Please design the plate that carries the outer segment of a prosthetic finger. Two work side by side in each finger, so 80 a year.

Origin at the middle joint's pin, x toward the fingertip, z toward the back of the finger:
- joint pin, turned to 3.96 mm, at the origin; the plate turns on it through about 90°
- crank pin, 2 mm dowel, at (3.52, -6.62); a link pulls on it between the two plates, and it must not creep sideways
- cross pin, 2 mm, at (18, -3.8); it holds the plastic fingertip, which slides on over the plates and is removable

Across the finger, each plate has from 2 mm to 5.2 mm off the middle plane, between a spacing sleeve and the finger's side plate.

A 20 N knock at the fingertip, 45.5 mm out, puts 107 N on the plate at the crank pin and 25 N at the cross pin. No lubrication, some damp.

All three pins are parallel, so the part is a flat plate: laser-cut 6061, with reamed holes.

The sheet is 3 mm. It takes up the 3.2 mm of room and leaves 0.2 mm to run beside the finger's side plate. The thickness also gives the dowel a long seat.

Each hole has its own fit. The joint hole is 4 mm, to turn on its 3.96 mm pin with 0.04 mm of play. The crank hole is 1.98 mm, so the dowel is pressed in and can't creep. The cross hole is 2.03 mm, so that pin slides out when the fingertip is changed.

A disc of 5.3 mm radius surrounds the joint pin and leaves 3.3 mm of metal for wear. The crank's lobe has a radius of 2.5 mm; 107 N on the 9 mm² beside the hole is 12 MPa. From there a slim tang runs forward to the cross pin. It is kept narrow so that the fingertip keeps plastic round it.

The model, in CadQuery:

```python
"""Tip plate. One of the two bright plates of a middle joint; its tang carries the fingertip.
It is drawn flat: y here is the brief's z, toward the back of the finger, and the thickness runs across the finger."""

import math
import cadquery as cq

TIGHT, EASY = 0.02, 0.03  # in a press fit in metal; on a reamed hole that runs on a dowel
DOWEL = 2
JOINT_PIN = 4
TIP_CRANK = (7.5, -62)  # the crank pin: radius and angle from the joint pin
TIP_SHEET = 3
TIP_DISC = 5.3
CROSS_PIN = (18, -3.8)


def polar(radius, angle):
    return cq.Vector(radius * math.cos(math.radians(angle)), radius * math.sin(math.radians(angle)))


def heading(vector):
    return math.degrees(math.atan2(vector.y, vector.x))


def xy(vector):
    return vector.x, vector.y


def outline(*circles):
    """The closed band that runs anticlockwise round circles (x, y, radius); it passes a negative radius on the other side."""
    spans = []
    for a, b in zip(circles, circles[1:] + circles[:1]):
        step = cq.Vector(b[:2]) - cq.Vector(a[:2])
        out = polar(1, heading(step) - math.degrees(math.acos((a[2] - b[2]) / step.Length)))
        spans.append((cq.Vector(a[:2]) + out * a[2], cq.Vector(b[:2]) + out * b[2]))
    band = cq.Workplane("XY").moveTo(*xy(spans[0][0]))
    for (_, end), (onward, _) in zip(spans, spans[1:] + spans[:1]):
        band = band.lineTo(*xy(end)).tangentArcPoint(xy(onward), relative=False)
    return band.close()


TIP_PLATE_OUTLINE = [(0, 0, TIP_DISC), (*xy(polar(*TIP_CRANK)), 2.5), (9.5, -8, -2), (*CROSS_PIN, 2.4)]

plate = (
    outline(*TIP_PLATE_OUTLINE)
    .moveTo(0, 0)
    .circle(JOINT_PIN / 2)
    .moveTo(*xy(polar(*TIP_CRANK)))
    .circle((DOWEL - TIGHT) / 2)
    .moveTo(*CROSS_PIN)
    .circle((DOWEL + EASY) / 2)
    .extrude(TIP_SHEET)
)

result = plate
```
